A plastic server cover, 434 mm long and held only at its ends, bows too far when someone pulls its middle with 100 N; this part must stiffen it from behind, carry a 4 mm foam filter in front of it, which is changed by hand from behind while this part stays in place, and let 28 l/s of air through. From the cover's centre, eight 5 mm bosses with 2 mm pilots stand at x -198.5, -72.5, 25.5 and 137.5, y ±12.7, ending 13 mm in front of the chassis; four light channels, 3.2 x 5.6 mm, pass at y 14.9, 6 mm apart about x -179.5, and a notch with 45° flanks brings the top wall down to y 14.8 for 22 mm each side of x -108. There is room from x -215 to 165 and within y ±19.2; it works at 5 to 35 °C, can't be tumbled after pressing, and 20,000 are needed yearly.

Depth along the pull gives stiffness, so the sheet becomes a channel with flanges 12.5 mm deep, which end 0.5 mm short of the chassis. The lower flange runs the full 378 mm; the upper one starts at the notch. Aluminium 5052-H32, 1.21 mm thick, keeps it near 38 g and bends well at a 1.25 mm inside radius.

One opening of about 87 cm² passes the air at 3.2 m/s. The rails round it carry the foam and widen into ears at the screws.

Plastic shrinks and expands more than aluminium. So the two screw holes beside the light channels are round, which keeps the four light slots in line, and the other six are slots with 0.8 mm each way. Heat takes about 0.25 mm of that over 336 mm and 15 K.

A progressive die makes it, punching from the back so that the burrs face the shell and foam, not the open back. But fingers tuck fresh foam under the rails, against the front edge of the opening, where a burr could cut them. So a further station in the die coins a 0.2 mm bevel all round that edge.

CAD program (FreeCAD, mm):

```python
"""Filter frame. A channel that stays in the body: its flanges keep a pull from bowing the bezel off its pins.
x and y run from the cover's centre; z = 0 is the frame's front face, on the bosses 13 mm in front of the chassis, and the flanges run back to z = -12.5"""

from math import radians, sin, tan
import FreeCAD as App
import Part
from FreeCAD import Vector

LENGTH = 434
HEIGHT = 43
CORNER_R = 1
RIB = 1.2
PLAY = 0.2
NOTCH_X, NOTCH_L, NOTCH_H = -108, 51, 4.5
CELLS, CELL_PITCH, CELL_X0 = 27, 14, -205.5
SHORT_Y = 7.5
CELL_X = [CELL_X0 + i * CELL_PITCH for i in range(CELLS)]
PANEL_X = (-179.5, 167.5)
FRAME_X = (-214, 164)
FRAME_Y = 19
FRAME_T, FRAME_R, FLANGE_H = 1.21, 1.25, 12.5
FRAME_SLIP = 0.8  # each way in its slots, for shrinkage and heat
OPENING_X, OPENING_Y, EAR_Y, EAR_L = (-207, 158), 13, 9.5, 8  # the frame's one opening, and the ears for its screws
BEVEL = 0.2  # coined round the opening's front edge, where fingers tuck the foam in
FLAT_Y = FRAME_Y - FRAME_T - FRAME_R  # where the flanges' bends begin
LAMPS, LAMP_PITCH = 4, 6
ROD_Y = 14.9
ROD_W = 3.2
ROD_H = 5.6
BAFFLE_L = LAMPS * LAMP_PITCH + RIB
SCREW_HOLE = 2.9
FRAME_SCREW_X, FRAME_SCREW_Y = [CELL_X[i] + CELL_PITCH / 2 for i in (0, 9, 16, 24)], 12.7
FRAME_SCREWS = [(x, s * FRAME_SCREW_Y) for x in FRAME_SCREW_X for s in (1, -1)]


def outline(inset):
    """The corners of the bezel's outline with its notch, moved in by inset."""
    x, y = LENGTH / 2 - inset, HEIGHT / 2 - inset
    mouth = NOTCH_L / 2 + inset * tan(radians(45 / 2))
    notch = [(mouth, y), (mouth - NOTCH_H, y - NOTCH_H), (NOTCH_H - mouth, y - NOTCH_H), (-mouth, y)]
    return [(-x, -y), (x, -y), (x, y), *((NOTCH_X + u, v) for u, v in notch), (-x, y)]


def bite(x0, x1, edge, y, lean=0):
    """Corners of a step from an edge in to height y, between x0 and x1; its flanks lean outward."""
    return [(x0 - lean, edge), (x0, y), (x1, y), (x1 + lean, edge)]


def frame_notch():
    """Corners of the frame's top edge round the notch, from the upper flange's end leftward"""
    (flange_x, _), *rest = outline(HEIGHT / 2 - FRAME_Y)[3:7]
    return [(flange_x, FLAT_Y), *rest]


def frame_opening():
    """Corners of the frame's opening; the foam lies on the rails round it"""
    (x0, x1), half, lean = OPENING_X, EAR_L / 2, OPENING_Y - EAR_Y
    left, second, *others = FRAME_SCREW_X

    def ear(start, end, y=EAR_Y):
        return bite(start - half, end + half, OPENING_Y, y, lean)

    ears = [p for x in others for p in ear(x, x)]
    bottom = ear(x0 + half, left)[1:] + ear(second, second) + ears
    top = ear(x0 + half, PANEL_X[0] + BAFFLE_L / 2, SHORT_Y)[1:] + ear(NOTCH_X - NOTCH_L / 2, second) + ears
    return [*((x, -y) for x, y in bottom), (x1, -OPENING_Y), (x1, OPENING_Y), *top[::-1]]


def sheet(corners):
    """A flat piece of the frame's thickness, behind z = 0"""
    points = [Vector(x, y, 0) for x, y in corners]
    return Part.Face(Part.makePolygon(points + points[:1])).extrude(Vector(0, 0, -FRAME_T))


def slot(x, y, length, width, angle=0):
    """A slot's cutter, centred on x and y; length is overall"""
    run, r = (length - width) / 2, width / 2
    wire = Part.Wire([
        Part.LineSegment(Vector(-run, -r, 0), Vector(run, -r, 0)).toShape(),
        Part.Arc(Vector(run, -r, 0), Vector(run + r, 0, 0), Vector(run, r, 0)).toShape(),
        Part.LineSegment(Vector(run, r, 0), Vector(-run, r, 0)).toShape(),
        Part.Arc(Vector(-run, r, 0), Vector(-run - r, 0, 0), Vector(-run, -r, 0)).toShape(),
    ])
    cutter = Part.Face(wire).extrude(Vector(0, 0, -FRAME_T))
    cutter.Placement = App.Placement(Vector(x, y, 0), App.Rotation(Vector(0, 0, 1), angle))
    return cutter


def flange(side, start, end):
    """A flange with its bend, on one side of the frame, from start to end"""
    bend_z = -(FRAME_T + FRAME_R)
    outer, inner = ((FRAME_R + t) * sin(radians(45)) for t in (FRAME_T, 0))

    def at(y, z):
        return Vector(start, side * y, z)

    wire = Part.Wire([
        Part.Arc(at(FLAT_Y, 0), at(FLAT_Y + outer, bend_z + outer), at(FRAME_Y, bend_z)).toShape(),
        Part.LineSegment(at(FRAME_Y, bend_z), at(FRAME_Y, -FLANGE_H)).toShape(),
        Part.LineSegment(at(FRAME_Y, -FLANGE_H), at(FRAME_Y - FRAME_T, -FLANGE_H)).toShape(),
        Part.LineSegment(at(FRAME_Y - FRAME_T, -FLANGE_H), at(FRAME_Y - FRAME_T, bend_z)).toShape(),
        Part.Arc(
            at(FRAME_Y - FRAME_T, bend_z), at(FLAT_Y + inner, bend_z + inner), at(FLAT_Y, -FRAME_T)
        ).toShape(),
        Part.LineSegment(at(FLAT_Y, -FRAME_T), at(FLAT_Y, 0)).toShape(),
    ])
    return Part.Face(wire).extrude(Vector(end - start, 0, 0))


(x0, x1), notch = FRAME_X, frame_notch()
frame = sheet([(x0, -FLAT_Y), (x1, -FLAT_Y), (x1, FLAT_Y), *notch, (x0, FRAME_Y)]).cut(sheet(frame_opening()))
corners = [
    e for e in frame.Edges
    if e.BoundBox.ZLength > FRAME_T / 2 and abs(abs(e.CenterOfMass.y) - FLAT_Y) > PLAY
]
frame = frame.makeFillet(CORNER_R, corners)

# Of the front face's edges, only those of the opening are bevelled
front = max(frame.Faces, key=lambda f: f.CenterOfMass.z)
rim = [
    e for e in front.Edges
    if x0 + CORNER_R < e.CenterOfMass.x < x1 - CORNER_R and abs(e.CenterOfMass.y) < OPENING_Y + PLAY
]
frame = frame.makeChamfer(BEVEL, rim)

rods = [(PANEL_X[0] + (i - (LAMPS - 1) / 2) * LAMP_PITCH, ROD_Y) for i in range(LAMPS)]
# fixed beside the light pipe, slotted elsewhere
holes = [Part.makeCylinder(SCREW_HOLE / 2, FRAME_T, Vector(x, y, -FRAME_T)) for x, y in FRAME_SCREWS[:2]]
holes += [slot(x, y, 2 * FRAME_SLIP + SCREW_HOLE, SCREW_HOLE) for x, y in FRAME_SCREWS[2:]]
holes += [slot(x, y, ROD_H + 2 * PLAY, ROD_W + 2 * PLAY, 90) for x, y in rods]
frame = frame.cut(holes)

# The lower flange runs the whole length, the upper one from the notch
for side, start in ((-1, x0), (1, notch[0][0])):
    frame = frame.fuse(flange(side, start, x1))
frame = frame.removeSplitter()

ends = [e for e in frame.Edges if e.CenterOfMass.z < PLAY - FLANGE_H and e.BoundBox.XLength < PLAY]
result = frame.makeFillet(CORNER_R, ends)
Part.show(result)
```
